The fixed core of a small outrunner motor: it joins stator and bearings to a quadcopter's arm.

Heights count from the arm's top face, on the motor's axis.
- Four M3 screws come up through the arm on a 16 mm circle and reach 3.5 mm high.
- Two ball bearings, 9 mm outside and 4 mm wide, sit at 2.8 to 6.8 and 11.2 to 15.2 mm. A washer and screw head turn below the lower one.
- The stator, bonded on, has an 11 mm bore and lies at 7.2 to 14.2 mm. Its wiring hangs down to 5.1 mm, outside a radius of 6.8 mm.
- The rotor pulls the lower bearing upward with 17 N; the stator reacts 0.19 N m.
- The windings need cooling air from below. Dust, crashes.
- 4,000 a year.

Thrust pulls upward, so the lower bearing goes in from below and bears against a shoulder. Between the bearings the bore narrows to 8 mm, which leaves a ledge of 13 mm² and only 1.3 MPa at 17 N. The seats are 8.99 mm, a light press on the 9 mm rings, with lead-ins at both mouths.

Outside, the tube is 10.96 mm, so the stator slides on with a thin film of adhesive. A 12.4 mm neck stops it at 7.2 mm. The bond sees about 35 N round the tube at full torque, which is 0.15 MPa.

The foot is 3.6 mm thick: enough for the screws' full 3.5 mm of thread, and 1.5 mm clear of the wiring. It is cut back between its four ears to let air in under the windings.

Aluminium 7075-T6 holds small threads well and keeps the 1 mm tube wall stiff. Turning makes the tube and seats; the foot's outline and threads are milled, then the piece is anodised.

The part in CadQuery (millimetres):

```python
"""Motor base."""

import math
import cadquery as cq

CORNERS = [(-1, -1), (1, -1), (1, 1), (-1, 1)]  # the foot's four screw holes
FOOT_PCD = 16  # motor foot: 4 x M3 on a 16 mm circle
FEET = [(sx * FOOT_PCD / 2 / math.sqrt(2), sy * FOOT_PCD / 2 / math.sqrt(2)) for sx, sy in CORNERS]
FOOT_H = 3.6
FOOT_R = 2.9
FOOT_OUTLINE = [arc for k in range(4) for arc in (
    (9.6 * math.cos(k * math.pi / 2), 9.6 * math.sin(k * math.pi / 2), -3.2),
    (FOOT_PCD / 2 * math.cos((k + 0.5) * math.pi / 2), FOOT_PCD / 2 * math.sin((k + 0.5) * math.pi / 2), FOOT_R))]
NECK_D, TUBE_D, TUBE_TOP, TUBE_BORE = 12.4, 10.96, 15.2, 8
BEARING_D = 9
BEARING_W = 4
BEARING_SEAT_D = BEARING_D - 0.01  # N7
BEARING_Z = (2.8, TUBE_TOP - BEARING_W)
STATOR_Z = 7.2


def tangents(arcs):
    """For each arc of an outline: where it starts, its middle and where it ends."""
    normals = []
    for (x0, y0, r0), (x1, y1, r1) in zip(arcs, arcs[1:] + arcs[:1]):
        normals.append(math.atan2(y1 - y0, x1 - x0) - math.acos((r0 - r1) / math.hypot(x1 - x0, y1 - y0)))
    spans = []
    for (x, y, r), start, end in zip(arcs, normals[-1:] + normals, normals):
        turn = (end - start) % math.tau if r > 0 else -((start - end) % math.tau)
        spans.append([(x + r * math.cos(start + f * turn), y + r * math.sin(start + f * turn)) for f in (0, 0.5, 1)])
    return spans


def outline(arcs):
    (start, middle, end), *others = tangents(arcs)
    sketch = cq.Workplane("XY").moveTo(*start).threePointArc(middle, end)
    for start, middle, end in others:
        sketch = sketch.lineTo(*start).threePointArc(middle, end)
    return sketch.close()


def turned(profile):
    """The solid of a half section, given as (radius, height) corners."""
    return cq.Workplane("XZ").polyline(profile).close().revolve(360, (0, 0, 0), (0, 1, 0))


seat, lead = BEARING_SEAT_D / 2, 0.3
low, high = BEARING_Z[0] + BEARING_W, BEARING_Z[1]
result = (
    outline(FOOT_OUTLINE)
    .pushPoints(FEET)
    .circle(1.5)  # M3
    .extrude(FOOT_H)
    .union(turned([(0, FOOT_H), (NECK_D / 2, FOOT_H), (NECK_D / 2, STATOR_Z), (TUBE_D / 2, STATOR_Z), (TUBE_D / 2, TUBE_TOP - lead), (TUBE_D / 2 - lead, TUBE_TOP), (0, TUBE_TOP)]))
    .cut(turned([(0, 0), (seat + lead, 0), (seat, lead), (seat, low), (TUBE_BORE / 2, low), (TUBE_BORE / 2, high), (seat, high),
                 (seat, TUBE_TOP - lead), (seat + lead, TUBE_TOP), (0, TUBE_TOP)]))  # two 684 seats
)
```
